- Sits at the back of a small robot joint. It steadies the output tube, holds the encoder's reader true to it, and carries the drive board.
- Datum: the rim of the motor's end shield, 71 mm across, with M3 threads on a 65.5 mm circle at 60, 160, 200 and 300°.
- Output tube: 15 mm, ending 5 mm above the rim, at up to 39 rev/min, in a 15 x 21 x 4 bearing flush with its end. Cables come up its 11 mm bore and go on through a rubber sleeve, 18 mm across where it enters this part, with a flange 1.5 mm thick under the board.
- Reader: a disc 57 mm across and 3 mm thick, two M3 screws on a 49 mm circle. It needs 0.5 mm of air to code rings whose tops lie 2.5 mm below the rim.
- Board: 76 mm across, underside 8 mm above the rim, four fixings on a 68 mm circle. Its heat leaves through a pad 4.5 mm thick when free.
- 600 a year.

The encoder reads well only if reader and tube share one axis. The reader's recess and the bearing's seat are therefore turned in one set-up. The recess is 57.05 mm across and 1 mm deep, which sets the 0.5 mm air gap.

The plate is 76 mm across, like the board, and 4 mm thick. That leaves 4 mm to the board, so the pad is squeezed by about a tenth. 6061 takes the heat on to the end shield's rim.

The bearing reaches past the plate, so a hub with a 3 mm wall stands round it. Its lip, with an 18 mm opening, stops the bearing and still passes the cables.

Holes of 4.2 mm take pressed standoffs for the board. They sit at 45, 135, 225 and 315°, clear of the rim's screws.

The part in FreeCAD (millimetres):

```python
"""Small carrier. z runs along the joint's axis from the open end of its housing, so the end shield's rim lies at z = 126.5."""

import math
import FreeCAD as App
import Part
from FreeCAD import Vector

CLEAR = {2.5: 2.9, 3: 3.4, 4: 4.5, 5: 5.5, 6: 6.6, 8: 9, 10: 11, 12: 13.5}
LEAD = 0.5  # lead-in chamfer
PLAY = 0.05
SLIP = 0.02
POST_ANGLES = (60, 160, 200, 300)
BOARD_ANGLES = (45, 135, 225, 315)
POST_HIGH = 35
SHIELD = 6
CARRIER = 4
READER_SEAT = 1
SNAP_RING = (1.5, 2.3)
SNAP_LAND = 2

board_d, board_pcd = 76, 68
gear_long, out_z = 29, 6
case, front_lift, stator, stack, winding = 71, 4, 60, 24, 4
front, rear, steady = (30, 42, 7), (25, 37, 7), (15, 21, 4)

gear_top = out_z + gear_long
front_z = gear_top + front_lift
wall_z = front_z + front[2]
floor_z = wall_z + SNAP_RING[0] + SNAP_LAND
stack_z = floor_z + 1 + winding
stack_top = stack_z + stack
case_top = stack_top + winding + 3
shield_top = case_top + SHIELD
carrier_z = shield_top + POST_HIGH
tube_top = carrier_z + READER_SEAT + steady[2]
post_pcd = (case + stator) / 2
reader = rear[0] + 32


def polar(r, angle):
    return r * math.cos(math.radians(angle)), r * math.sin(math.radians(angle))


def at_angles(pcd, angles, z=0):
    return [Vector(*polar(pcd / 2, a), z) for a in angles]


def broken(points):
    """An outline whose corners with a third number are chamfered by that much."""
    out = []
    for before, here, after in zip(points[-1:] + points, points, points[1:] + points[:1]):
        if len(here) == 2:
            out.append(here)
            continue
        for other in (before, after):
            far = math.dist(here[:2], other[:2])
            out.append(tuple(h + (o - h) * here[2] / far for h, o in zip(here[:2], other[:2])))
    return out


def spin(points):
    """Revolves a half section of (radius, height) about z."""
    corners = [Vector(r, 0, z) for r, z in points]
    face = Part.Face(Part.makePolygon(corners + corners[:1]))
    return face.revolve(Vector(0, 0, 0), Vector(0, 0, 1), 360)


def bore(places, d, deep):
    return [Part.makeCylinder(d / 2, deep, p, Vector(0, 0, -1)) for p in places]


def reader_screws(z):
    return at_angles(reader - 8, (90, 270), z)


def carrier_section():
    r, low, top = max(case, board_d) / 2, carrier_z, carrier_z + CARRIER
    seat, reader_r, hub = (steady[1] + SLIP) / 2, (reader + PLAY) / 2, tube_top + 1.5
    return broken([(reader_r, low), (r, low, LEAD), (r, top, LEAD), (seat + 3, top), (seat + 3, hub, LEAD), (seat - 1.5, hub), (seat - 1.5, tube_top), (seat, tube_top),
                   (seat, low + READER_SEAT, 0.3), (reader_r, low + READER_SEAT)])


top = carrier_z + CARRIER
holes = bore(at_angles(post_pcd, POST_ANGLES, top), CLEAR[3], CARRIER)
holes += bore(at_angles(board_pcd, BOARD_ANGLES, top), 4.2, CARRIER)
holes += bore(reader_screws(top), 3, CARRIER)

result = spin(carrier_section()).cut(holes)
Part.show(result)
```
